Behind the fascia, one plate has to carry the lid lock. Datum: the lock motor's shaft axis on the pivots' seating plane; (x, up) in mm, seen from the front.

In front: hook pivots, M5, (±188, 43); crank stop, M5, (25.7, −8.3); hook switches, upright M2 pairs 9.5 apart, centred (175.2, 19.5) and (−175.2, 8.5), adjustable 1 mm sideways.

Behind: gearbox, M3 (±14, ±38), 8 mm shaft, 28 mm motor can coming forward at (0, −62); lid switches, M3 (±168.5, 65.4) and (±145.1, 72.5), adjustable 2 mm in height. Two 20 mm cable bushings (100/140, −73).

The lid's strikers, x ±188, come down to 84 up; a slammed lid may overrun 0.5.

Chassis floor: 143 down, M5 from below at x 0/±150, 21 forward. Fascia bosses: 39 forward, (±220, −113/−3), 4.2 screws. Housing inside: ±233.5. One hook may pull up 112 N. 2,000 a year.

Everything in the lock depends on the distances between shaft, hooks and switches, so a single laser-cut sheet holds them all. It is 3 mm S235, zinc plated after bending.

The web stands on a 346 mm wide foot bent forward onto the chassis floor. Its sides also turn forward, which stiffens it, and end 39 mm ahead in outward lips that meet the fascia's bosses.

The top edge is 83.5 mm above the shaft, 0.5 mm under the closed strikers. A slammed lid therefore lands on steel before it can overrun the switches.

Three millimetres hold fewer than four turns of M5, so the hook pivots, crank stop and floor screws get clinch nuts in 6.4 mm holes. M3 gets six turns and is tapped directly for the lid switches.

Each lid switch swings about its tapped hole, with a slot at the second screw. The hook switches sit on 4.4 mm slots. Both can thus be set after assembly.

CAD program (CadQuery, mm):

```python
"""Lock plate. The brief's datum lies at (0, -193, 163) here; +Y points to the rear, +Z up."""

from math import cos, radians, sin
import cadquery as cq

WIDTH = 470
DECK = 275
FOOT_H = 15
CHASSIS_T = 5
FLOOR, SIDE = FOOT_H + CHASSIS_T, WIDTH / 2
INNER = SIDE - 4  # half width of what stands inside the housing
CLINCH = {4: (5.4, 7.9), 5: (6.4, 8.7)}  # hole and body of self-clinching nuts
CABLE_HOLE = 20
LID_GAP = 14
LID_Z = DECK + LID_GAP
STRIKER_X = 188
STRIKER_L = 42
STRIKER_T = 4
LOCK_T, LOCK_Y, LOCK_HALF, LOCK_LIP_Y = 3, -193, 208, -232
LOCK_TOP = LID_Z - STRIKER_L - 0.5  # a slammed lid lands its strikers here, short of the switch's stop
LOCK_SCREWS, FASCIA_SCREWS = [(x, -214) for x in (-150, 0, 150)], [(x, z) for x in (-220, 220) for z in (50, 160)]
CRANK_Z = 163
HOOK_Z = 206
HOOK_TAIL = 29
STOP_R = 27
STOP_ANGLE = -18
GEAR_SHAFT = 8
GEAR_SCREWS, GEAR_CAN_D, GEAR_CAN_Z = [(x, z) for x in (-14, 14) for z in (-38, 38)], 28, -62
CABLE_HOLES = [(100, 90), (140, 90)]


def polar(r, angle):
    return r * cos(radians(angle)), r * sin(radians(angle))


LOCK = cq.Plane((0, LOCK_Y, CRANK_Z), (1, 0, 0), (0, -1, 0))
SWITCH_HOLES = (-4.75, 4.75)
SWITCH_PRESSED = 8.8
SWITCHES = [cq.Plane((s * (STRIKER_X - 4 - SWITCH_PRESSED), LOCK_Y, HOOK_Z - HOOK_TAIL + s * 5.5), (0, 0, -s), (0, -1, 0)) for s in (-1, 1)]
V3 = (27.8, 15.9, 10.3)
V3_HOLES = [(-11.1, 5.15), (11.1, -5.15)]
LID_SWITCHES = [cq.Plane(cq.Plane((s * (STRIKER_X + STRIKER_T / 2), LOCK_Y + LOCK_T + V3[2] / 2, LID_Z - STRIKER_L), (s, 0, 0), (0, -s, 0)).location
                         * cq.Location((0, 0, 0), (0, 0, 1), 8) * cq.Location((-35, -10.3, -V3[2] / 2))) for s in (-1, 1)]


def folded(plane, corners, t, width):
    """Sheet bent square at an inside radius of t; corners are the outside, anticlockwise."""
    outside = [cq.Vector(*p) for p in corners]
    left = [cq.Vector(0, 0, t).cross((b - a).normalized()) for a, b in zip(outside, outside[1:])]
    inside = [p + a + b for p, a, b in zip(outside, [cq.Vector()] + left, left + [cq.Vector()])]
    sheet = cq.Workplane(plane).workplane(offset=-width / 2).polyline(outside + inside[::-1]).close().extrude(width)
    for points, radius in ((inside, t), (outside, 2 * t)):
        for p in points[1:-1]:
            bend = cq.selectors.NearestToPointSelector(plane.toWorldCoords(p).toTuple())
            sheet = sheet.edges(bend).fillet(radius)
    return sheet


def holes(plane, points, d, depth=6):
    return cq.Workplane(plane).pushPoints(points).circle(d / 2).extrude(depth, both=True)


t = LOCK_T
low = FLOOR + 22
middle = cq.Plane.XY((0, 0, (low + LOCK_TOP) / 2))
lip = folded(middle, [(LOCK_HALF - t, LOCK_LIP_Y + 5 * t), (LOCK_HALF - t, LOCK_LIP_Y), (INNER, LOCK_LIP_Y)], t, LOCK_TOP - low)
plate = (
    folded(middle, [(LOCK_HALF, LOCK_LIP_Y + 4 * t), (LOCK_HALF, LOCK_Y + t), (-LOCK_HALF, LOCK_Y + t), (-LOCK_HALF, LOCK_LIP_Y + 4 * t)], t, LOCK_TOP - low)
    .union(folded(cq.Plane.YZ(), [(LOCK_Y - 30, FLOOR), (LOCK_Y + t, FLOOR), (LOCK_Y + t, low + t)], t, 2 * LOCK_HALF - 70))
    .union(lip)
    .union(lip.mirror("YZ"))
    .cut(holes(cq.Plane.XY((0, 0, FLOOR)), LOCK_SCREWS, CLINCH[5][0]))
    .cut(holes(cq.Plane.XZ((0, LOCK_LIP_Y, 0)), FASCIA_SCREWS, 4.8))
    .cut(holes(LOCK, [(0, 0)], GEAR_SHAFT + 5))
    .cut(holes(LOCK, [(0, GEAR_CAN_Z)], GEAR_CAN_D + 2))
    .cut(holes(LOCK, GEAR_SCREWS, 3.4))
    .cut(holes(LOCK, [polar(STOP_R, STOP_ANGLE), *[(s * STRIKER_X, HOOK_Z - CRANK_Z) for s in (-1, 1)]], CLINCH[5][0]))
    .cut(holes(cq.Plane.XZ((0, LOCK_Y, 0)), CABLE_HOLES, CABLE_HOLE))
)
for p in LID_SWITCHES:  # the lid's switches swing about their tapped holes, 2 either way at the striker
    plate = plate.cut(holes(p, [V3_HOLES[1]], 3, 15))
    plate = plate.cut(cq.Workplane(p).pushPoints([V3_HOLES[0]]).slot2D(8, 3.4, 65).extrude(15, both=True))
for p in SWITCHES:  # the hooks' switches are set, 1.2 either way
    plate = plate.cut(cq.Workplane(p).pushPoints([(x, 0) for x in SWITCH_HOLES]).slot2D(4.4, 2.4, 90).extrude(-t))

result = plate
```
